We need the lid for the underside of a small steering servo that runs through mud and water. Take the joint face with the case as datum.

The case is 40.8 × 20 mm with 1.4 mm corner chamfers. Above the joint it has a recess of 39.9 × 19.1 mm, 0.6 mm deep, corner radius 2.05, for an O-ring of 0.5 mm cord. At the cable end the recess's wall is open for 5.6 mm. The foot of the rubber cable boot fills it and stands 0.15 mm below the joint, for the lid to squeeze. The servo's base must lie 3.0 mm below the joint.

Four M2 × 18 cap screws (heads Ø3.8 × 2) come from below on 35.5 × 15 mm. Their threads begin 13.2 mm above the joint and want at least 3.5 mm of engagement. Nothing may stand below the base. Each screw has an O-ring, 1.9 × 0.5, under its head.

Inside, bare solder joints and wires under the board and the motor need 1.5 mm below the joint, and a 0.25 mm insulating film is stuck in. The motor, Ø17.5, has its axis 10.4 mm from the middle, away from the cable end. 1,500 a year.

A lid 3.0 mm thick has to hide 2 mm screw heads, seal, and still give room inside. I mill it from 6061-T6 in two clampings and anodise it.

A spigot of 39.1 × 18.3 mm leaves a 0.4 mm gap to the case's recess, which squeezes the 0.5 mm cord by 20 %. It is 0.55 mm high, so the faces meet before it bottoms. Only the cord centres the lid: the Ø2.2 holes let it shift 0.1 mm on the screws, and then the gap on one side is 0.5 mm and the cord there isn't squeezed at all. So the screws must be tightened in a nest that holds the lid's sides flush with the case's within 0.05 mm, which keeps at least 10 %.

The heads sit in corner notches 2.0 mm deep, flush with the base. The screws then engage 18 − 1 − 13.2 = 3.8 mm. Under each head a Ø3.2 counterbore, 0.4 mm deep, holds the small O-ring and squeezes it by 20 % too.

The tray is 2.0 mm deep below the joint and leaves a 1.0 mm floor. With the film in, 1.75 mm stays free. Its corners are cut off to stay clear of the screws. The lower edge is bevelled at 30° from the vertical over 2.4 mm.

The part in CadQuery (millimetres):

```python
"""Bottom cover. Z = 0 is its base, and the joint face is at Z = 3.0; the cable end is at -X."""

from math import radians, sqrt, tan
import cadquery as cq

LENGTH, WIDTH = 40.8, 20.0
CORNER, CORNER_R = 1.4, 0.8
Z_BASE = 3.0
LIP_L, LIP_W, LIP_R = 39.1, 18.3, 1.65
SCREW_X, SCREW_Y, SCREW_HOLE = 17.75, 7.5, 2.2
MOTOR_AT = (10.4, 0.0)
CUTTER_CORNER = 1.6
BEVEL_H, BEVEL_ANGLE, SPIGOT_H, SPIGOT_EDGE = 2.4, 30, 0.55, 0.15
Z_TRAY, TRAY_HALF, TRAY_END, TRAY_CORNER, TRAY_R = 1.0, 8.0, -18.2, 21.3, 7.7
Z_HEAD, HEAD_ROOM, HEAD_SEAL_D, HEAD_SEAL_H = 2.0, 2.2, 3.2, 0.4

CORNERS = [(x, y) for x in (-SCREW_X, SCREW_X) for y in (-SCREW_Y, SCREW_Y)]


def section(less=0.0):
    """The case's rectangle with its corners cut off, all sides moved in by less."""
    return (
        cq.Sketch()
        .rect(LENGTH - 2 * less, WIDTH - 2 * less)
        .vertices()
        .chamfer(CORNER - less * (2 - sqrt(2)))
        .reset()
    )


def case_outline():
    return section().vertices().fillet(CORNER_R).reset()


def tray():
    """The corners at the cable end are cut off to clear the case screws."""
    x, y = MOTOR_AT
    return (
        cq.Workplane("XY", origin=(0, 0, Z_TRAY))
        .moveTo(0, TRAY_HALF)
        .lineTo(x, TRAY_R)
        .threePointArc((x + TRAY_R, y), (x, -TRAY_R))
        .lineTo(0, -TRAY_HALF)
        .lineTo(TRAY_HALF - TRAY_CORNER, -TRAY_HALF)
        .lineTo(TRAY_END, -(TRAY_CORNER + TRAY_END))
        .lineTo(TRAY_END, TRAY_CORNER + TRAY_END)
        .lineTo(TRAY_HALF - TRAY_CORNER, TRAY_HALF)
        .close()
        .extrude(Z_BASE)
        .edges("|Z")
        .filter(lambda e: e.Center().x < -1)
        .fillet(CUTTER_CORNER)
    )


def head_notches():
    return (
        cq.Workplane("XY")
        .rarray(2 * (SCREW_X + HEAD_ROOM), 2 * (SCREW_Y + HEAD_ROOM), 2, 2)
        .rect(4 * HEAD_ROOM, 4 * HEAD_ROOM)
        .extrude(Z_HEAD)
        .edges("|Z")
        .fillet(HEAD_ROOM)
    )


def drilled(points, z, diameter, depth):
    """Holes from height z up."""
    return (
        cq.Workplane("XY", origin=(0, 0, z))
        .pushPoints(points)
        .circle(diameter / 2)
        .extrude(depth)
    )


inset = BEVEL_H * tan(radians(BEVEL_ANGLE))
bevel = (
    cq.Workplane("XY")
    .placeSketch(section(inset), section(-inset).moved(cq.Location((0, 0, 2 * BEVEL_H))))
    .loft(ruled=True)
)

spigot = (
    cq.Workplane("XY", origin=(0, 0, Z_BASE))
    .box(LIP_L, LIP_W, SPIGOT_H, centered=(True, True, False))
    .edges("|Z")
    .fillet(LIP_R)
    .faces(">Z")
    .edges()
    .chamfer(SPIGOT_EDGE)
)

cover = (
    cq.Workplane("XY")
    .placeSketch(case_outline())
    .extrude(Z_BASE)
    .intersect(bevel)
    .union(spigot)
    .cut(tray())
    .cut(head_notches())
    .cut(drilled(CORNERS, Z_HEAD, SCREW_HOLE, Z_BASE))
    .cut(drilled(CORNERS, Z_HEAD, HEAD_SEAL_D, HEAD_SEAL_H))
)

result = cover
```
